This piece gathers the torque of four planets and brings it out of a servo gearbox: 110 Nm rated, 225 Nm in a brake stop. Positions count outwards from the gearbox's mounting face. The planets sit at −48.7 to −35.7 mm, on 14 mm pins 21 mm off the axis, 90° apart, with 0.5 mm washers in front of them. Two bearings of 25 mm bore fill −24.2 to +1.4, with a 0.5 mm support washer behind them and a retaining ring in front. The customer's coupling clamps on a plain 20 mm diameter that must end at +40, with an M6 centre thread, and loads it sideways with 650 N at +22.5. On assembly everything passes through a gear ring 65.9 mm wide.

I make carrier and shaft one piece, so no joint has to carry 225 Nm and solid steel lies between the pin seats. It is turned from quenched and tempered 42CrMo4. At the 20 mm diameter a brake stop gives 16 × 225,000 / (π × 20³) = 143 MPa of shear, and a 0.8 mm radius eases the shoulder.

The carrier disc is 65 mm across, just under the gear ring's bore, and 10.5 mm thick. Each pin carries 225 / (4 × 0.021) = 2,680 N, 7 mm behind the disc, and presses on the ends of its seat with about 146 MPa. The holes are therefore fine-bored 0.04 mm under the pins' size. That grips with about 180 MPa, so the seat should not open.

The 25.01 mm journal is ground for the bearings, with a groove for the retaining ring. A grinding wheel cannot cut a sharp corner against the disc, and any radius left on the journal there would hold the support washer off the disc. The journal's root therefore has an undercut 2 mm wide and 0.3 mm deep. The 0.3 mm radius in its corner ends level with the journal, inside the washer's bore, and its front end slopes out. A brake stop gives 79 MPa of shear there, and the inner bearing keeps 10.5 mm of its 12 mm seat. The M6 thread is 16 mm deep.

CAD program (CadQuery, mm):

```python
"""Output shaft. In one piece with the second stage's carrier, so that solid steel lies between the pins' seats.

z = 0 is the carrier disc's rear face, 35.165 mm behind the gearbox's mounting face, and +Z points outwards.
Stations named _X count outwards from the gearbox's rear face; the mounting face lies at FACE_X.
"""

import math
import cadquery as cq

LEAD_IN = 0.5
EDGE = 0.3
PIN_2_PRESS = 0.04
K5 = 0.01
PITCH = {2.5: 0.45, 3: 0.5, 4: 0.7, 5: 0.8, 6: 1, 8: 1.25}
B6005 = (25, 47, 12)
SHAFT_CLIP = {20: (19, 1.2, 2.6), 25: (23.9, 1.2, 3), 30: (28.6, 1.5, 3.5)}  # DIN 471: groove, thickness, width
BORE_CLIP = {40: (42.5, 1.75, 3.9), 47: (49.5, 1.75, 4.4), 52: (55, 2, 4.7), 55: (58, 2, 5)}  # DIN 472
CLIP_PLAY = 0.1
FACE_X = 109.5
OUTPUT_PILOT_HEIGHT = 3
OUTPUT_D, OUTPUT_LENGTH, OUTPUT_SHOULDER_X = 20, 40, 114.5
CENTRE_THREAD, CENTRE_DEPTH, CENTRE_CONE_D = 6, 16, 9.6  # DIN 332-D M6
TIP_X = FACE_X + OUTPUT_LENGTH
MODULE = 0.7
SUN_TEETH = 24
PLANET_TEETH = 36
ORBIT = MODULE * (SUN_TEETH + PLANET_TEETH) / 2
PLANETS_2 = (0, 90, 180, 270)
CARRIER_2 = 10.5
CARRIER_2_D = 65
PIN_2_D = 14
SUPPORT_WASHER = (25, 35, 0.5)  # DIN 988; it also backs the output pins
BEARING_RECESS = 1.5
PRELOAD = 0.085  # each output bearing's inner ring is drawn in this far: on their press fits, the pair stands back to back under about 400 N
OUTER_BEARING_X = FACE_X + OUTPUT_PILOT_HEIGHT - BEARING_RECESS - B6005[2]
OUTPUT_CLIP_X = OUTER_BEARING_X - BORE_CLIP[47][1]
INNER_BEARING_X = OUTPUT_CLIP_X - B6005[2]
JOURNAL_CLIP_X = OUTER_BEARING_X + B6005[2] - PRELOAD
CARRIER_2_X = INNER_BEARING_X + PRELOAD - SUPPORT_WASHER[2] - CARRIER_2
OUTPUT_SHAFT_END = TIP_X - CARRIER_2_X
UNDERCUT_WIDTH, UNDERCUT_R = 2, 0.3  # lets the grinding wheel run out at the journal's root; as deep as its radius, so that the support washer lies flat
UNDERCUT_D = B6005[0] + K5 - 2 * UNDERCUT_R
JOURNAL_D = B6005[0] + K5
SHOULDER = OUTPUT_SHOULDER_X - CARRIER_2_X
SHOULDER_R = 0.8
TIP_CHAMFER = 1
OUTPUT_GROOVE = (SHAFT_CLIP[25][0], JOURNAL_CLIP_X - CLIP_PLAY - CARRIER_2_X, SHAFT_CLIP[25][1] + CLIP_PLAY)


def tap_drill(thread):
    return round(thread - PITCH[thread] + 0.01, 1)


def drilled_depth(thread, length):
    return length + 1.5 * PITCH[thread] + 0.2


def tapped(thread, length, cone_d, cone_angle):
    """A blind tapped hole from z = 0 downward, with the drill's run-on and a countersunk mouth."""
    core, deep = tap_drill(thread), drilled_depth(thread, length)
    sink = (cone_d - thread) / 2 / math.tan(math.radians(cone_angle / 2))
    return (
        cq.Workplane("XZ")
        .polyline([
            (0, -deep - 0.3 * core),
            (core / 2, -deep),
            (core / 2, -length),
            (thread / 2, -length),
            (thread / 2, -sink),
            (cone_d / 2, 0),
            (0, 0),
        ])
        .close()
        .revolve(360, (0, 0, 0), (0, 1, 0))
    )


shaft = (
    cq.Workplane("XZ")
    .moveTo(0, 0)
    # carrier disc
    .lineTo(CARRIER_2_D / 2 - LEAD_IN, 0)
    .lineTo(CARRIER_2_D / 2, LEAD_IN)
    .lineTo(CARRIER_2_D / 2, CARRIER_2 - LEAD_IN)
    .lineTo(CARRIER_2_D / 2 - LEAD_IN, CARRIER_2)
    # undercut
    .lineTo(UNDERCUT_D / 2 + UNDERCUT_R, CARRIER_2)
    .tangentArcPoint((-UNDERCUT_R, UNDERCUT_R))
    .lineTo(UNDERCUT_D / 2, CARRIER_2 + UNDERCUT_WIDTH / 2)  # from here it slopes out
    .lineTo(JOURNAL_D / 2, CARRIER_2 + UNDERCUT_WIDTH)
    # bearing journal
    .lineTo(JOURNAL_D / 2, SHOULDER - EDGE)
    .lineTo(JOURNAL_D / 2 - EDGE, SHOULDER)
    # output end
    .lineTo(OUTPUT_D / 2 + SHOULDER_R, SHOULDER)
    .tangentArcPoint((-SHOULDER_R, SHOULDER_R))
    .lineTo(OUTPUT_D / 2, OUTPUT_SHAFT_END - TIP_CHAMFER)
    .lineTo(OUTPUT_D / 2 - TIP_CHAMFER, OUTPUT_SHAFT_END)
    .lineTo(0, OUTPUT_SHAFT_END)
    .close()
    .revolve(360, (0, 0, 0), (0, 1, 0))
)

floor, groove_z, groove_width = OUTPUT_GROOVE
groove = (
    cq.Workplane("XY", origin=(0, 0, groove_z))
    .circle(CARRIER_2_D / 2)
    .circle(floor / 2)
    .extrude(groove_width)
)

pin_seats = (
    cq.Workplane("XY")
    .polarArray(ORBIT, 0, 360, len(PLANETS_2))
    .circle((PIN_2_D - PIN_2_PRESS) / 2)
    .extrude(CARRIER_2)
)

centre = tapped(CENTRE_THREAD, CENTRE_DEPTH, CENTRE_CONE_D, 60).translate((0, 0, OUTPUT_SHAFT_END))

result = shaft.cut(groove).cut(pin_seats).cut(centre)
```
